Fingers wind a pocket toy's spring with this grip, which stays on for good.

- Shaft: sticks out of the toy's right side and ends 24.7 mm from the middle plane. Its last 6.5 mm measure 1.4 mm over a fine knurl, with one flat 0.4 mm from the axis.
- The toy's arm has a rolled edge that reaches 18.3 mm from the middle plane and starts 2.2 mm above the shaft's axis. Fingers need room behind the grip.
- The retail box allows 30 mm from the middle plane.
- Torque: up to 50 N mm, both ways.
- It is pushed on as the motor's last piece, with the shaft's far end supported, and must not come off in use.
- Dry indoor use, bare fingers; 50,000 a year.

The grip must pass 50 N mm to a very thin shaft and never come off. I mould it in acetal, which is tough enough to be pressed over a knurl.

The socket follows the shaft's flatted section, 1.32 mm across and 6.5 mm deep, so the crests bite 0.04 mm a side and hold the knob on. The flat takes the torque: half of it, 0.57 × 6.3 mm at a mean lever of 0.29 mm, bears about 48 MPa. That is high for acetal, so the socket uses the shaft's full length.

A stem 4 mm long and 3.6 mm thick at its mouth puts the grip 3.9 mm outside the arm's rolled edge, so fingertips get behind it. The grip is 5.8 mm across and 4 mm long, with 32 ribs 0.2 mm deep, because 50 N mm at that radius is 17 N of rubbing force. A 0.4 mm dome closes the end, 26.6 mm from the middle plane. The ribs have 0.5° of draft.

The part in build123d (millimetres):

```python
"""Knob. Origin in the mouth of its socket, whose floor stops on the arbor's end. The flat turns the arbor, and the knurl keeps the knob on."""

import math
from build123d import *

def polar(radius, angle, centre=(0, 0)):
    return centre[0] + radius * math.cos(math.radians(angle)), centre[1] + radius * math.sin(math.radians(angle))


LEAD_IN = 0.2
DRAFT = 0.5
KNOB_KNURL_D = 1.4
KNURL_BITE = 0.04  # a side. Only the crests enter the acetal, which flows into the valleys; the roots are clear of the bore
FLAT_AT = 0.4  # the shaft's flat, from the axis
KNOB_D, KNOB_L, KNOB_RIBS, RIB_DEPTH, KNOB_DOME, DOME_D = 5.8, 4, 32, 0.2, 0.4, 5.2
STEM_D, STEM_L, KNOB_BORE = 3.6, 4, 6.5


def flatted(diameter, flat_at=FLAT_AT):
    """The section of a shaft's end, with its flat toward -X."""
    with BuildSketch() as section:
        Circle(diameter / 2)
        split(bisect_by=Plane.YZ.offset(-flat_at))
    return section.face()


def socket(section, depth):
    """The room for a shaft's flats, from a mouth at the origin up Z, with a lead-in."""
    with BuildPart() as room:
        extrude(section, depth, dir=(0, 0, 1))
        extrude(offset(section, LEAD_IN / 2, kind=Kind.INTERSECTION, mode=Mode.PRIVATE), LEAD_IN, dir=(0, 0, 1), taper=30)
    return room.part


rib = ((0, -0.1), (0, 0.1), (RIB_DEPTH, 0.4), (RIB_DEPTH, 0.6))  # depth, and share of the pitch
rim, neck_r = (DOME_D / 2, STEM_L + KNOB_L), STEM_D / 2 + STEM_L * math.tan(math.radians(2 * DRAFT))
with BuildPart() as knob:
    with BuildSketch(Plane.XY.offset(STEM_L)):
        Polygon(*[polar(KNOB_D / 2 - depth, (k + share) * 360 / KNOB_RIBS) for k in range(KNOB_RIBS) for depth, share in rib], align=None)
    extrude(amount=KNOB_L, taper=DRAFT)
    with BuildSketch(Plane.XZ):
        with BuildLine():
            Polyline((0, rim[1] + KNOB_DOME), (0, 0), (STEM_D / 2, 0), (neck_r, STEM_L), (rim[0], STEM_L), rim)
            TangentArc((0, rim[1] + KNOB_DOME), rim, tangent=(1, 0))
        make_face()
    revolve()
    add(socket(flatted(KNOB_KNURL_D - 2 * KNURL_BITE), KNOB_BORE), mode=Mode.SUBTRACT)

result = knob.part
```
